- What a child holds to slide and spin a foosball rod.
- Datum: the handle's inner end face, on the rod's axis.
- Rod: 8 mm steel tube, entering by 40 mm. It has an M3 thread across it, 11 mm from the datum.
- Screw: countersunk M3 x 14, head 6.7 mm across. Nothing of it may stand proud where fingers go.
- Loads: 100 N along the rod either way, 2 N·m of twist, 40 N down at mid-length.
- Room: neighbouring handles are 188 mm apart, centre to centre.
- Six per table, so 180,000 a year.
- Skin contact, indoor use, a few drops on the floor.

A solid grip 23 mm thick would cool slowly and sink, so I mould it in polypropylene with the thickness taken out. Five slots from each side leave ribs about 2 mm thick on a 2.4 mm web, with a 13 mm tube round the bore. The slots lie along the mould's opening, and one side core forms the bore.

The handle is 85 mm long with a domed end. A flange at the inner end keeps the fingers from slipping off, and three shallow rings help the grip.

Between flange and grip is a 15 mm neck for the screw, whose head sinks flush into it. The bore is 8.25 mm wide and 42 mm deep, so the rod never touches bottom and the screw hole always lines up.

Twist is the hard load. At 2 N·m the screw presses the neck with about 180 N on each side of the rod, some 23 MPa. That is high for polypropylene and has to be tested.

The part in CadQuery (millimetres):

```python
"""Handle. Along x from the flange's face. Slots from both sides leave ribs on a core tube and a web."""

import math

import cadquery as cq

HANDLE_M = 3
SEAT_D, SCREW_PLAY = 8.25, 0.2
HANDLE_SINK_D, HANDLE_SEAT = 6.72, 6.7  # an ISO 10642 head lies flush in the neck
HANDLE_D, HANDLE_L, HANDLE_DOME, HANDLE_FLANGE = 23, 85, 17, 3
NECK_D, NECK_L, HANDLE_SCREW_X = 15, 18, 11
RING_XS, RING_W, RING_DEPTH = (29, 48, 68), 2, 1.2
SLOTS, SLOT_PITCH, SLOT_W = 5, 3.8, 1.7
HANDLE_DEPTH = 42
HANDLE_CORE_D = 13
HANDLE_WEB = 2.4
DRAFT = 1

bore = cq.Workplane("YZ").circle(SEAT_D / 2).extrude(HANDLE_DEPTH)

r, lean = HANDLE_D / 2, 0.4

core = (
    cq.Workplane("XY")
    .polyline([(0, 0), (0, HANDLE_CORE_D / 2), (HANDLE_DEPTH, HANDLE_CORE_D / 2),
               (HANDLE_DEPTH + HANDLE_WEB, HANDLE_CORE_D / 4), (HANDLE_DEPTH + HANDLE_WEB, 0)])
    .close()
    .revolve(360, (0, 0, 0), (1, 0, 0))
)

mouth = SLOT_W / 2
root = mouth - (r - HANDLE_WEB / 2) * math.tan(math.radians(DRAFT))
slots = cq.Workplane("YZ", origin=(NECK_L, 0, 0))
for i in range(SLOTS):
    z = (i - (SLOTS - 1) / 2) * SLOT_PITCH
    for side in (-1, 1):
        slots = slots.polyline([
            (side * r, z - mouth), (side * r, z + mouth),
            (side * HANDLE_WEB / 2, z + root), (side * HANDLE_WEB / 2, z - root),
        ]).close()
slots = slots.extrude(HANDLE_L).cut(core)

rings = (
    cq.Workplane("XY")
    .pushPoints([(x, r) for x in RING_XS])
    .ellipse(RING_W / 2, RING_DEPTH)
    .revolve(360, (0, 0, 0), (1, 0, 0))
)

# countersunk screw hole, open above the head
hole_r, sink_r = (HANDLE_M + SCREW_PLAY) / 2, HANDLE_SINK_D / 2
screw = (
    cq.Workplane("XY", origin=(HANDLE_SCREW_X, 0, 0))
    .polyline([(0, HANDLE_SEAT - NECK_D), (hole_r, HANDLE_SEAT - NECK_D),
               (hole_r, HANDLE_SEAT - (sink_r - hole_r)), (sink_r, HANDLE_SEAT),
               (sink_r, NECK_D), (0, NECK_D)])
    .close()
    .revolve(360, (0, 0, 0), (0, 1, 0))
)

handle = (
    cq.Workplane("XY")
    .moveTo(HANDLE_L, 0)
    .ellipseArc(HANDLE_DOME, r, 0, 90)
    .polyline([(NECK_L + lean, r), (NECK_L, NECK_D / 2), (HANDLE_FLANGE, NECK_D / 2),
               (HANDLE_FLANGE - lean, r), (lean, r), (0, NECK_D / 2), (0, 0)], includeCurrent=True)
    .close()
    .revolve(360, (0, 0, 0), (1, 0, 0))
    .edges("%CIRCLE")
    .filter(lambda e: abs(e.radius() - r) < 1e-3 and e.Center().x < RING_XS[0])
    .fillet(1)
    .cut(rings)
    .cut(slots)
    .cut(bore)
    .cut(screw)
)

result = handle
```
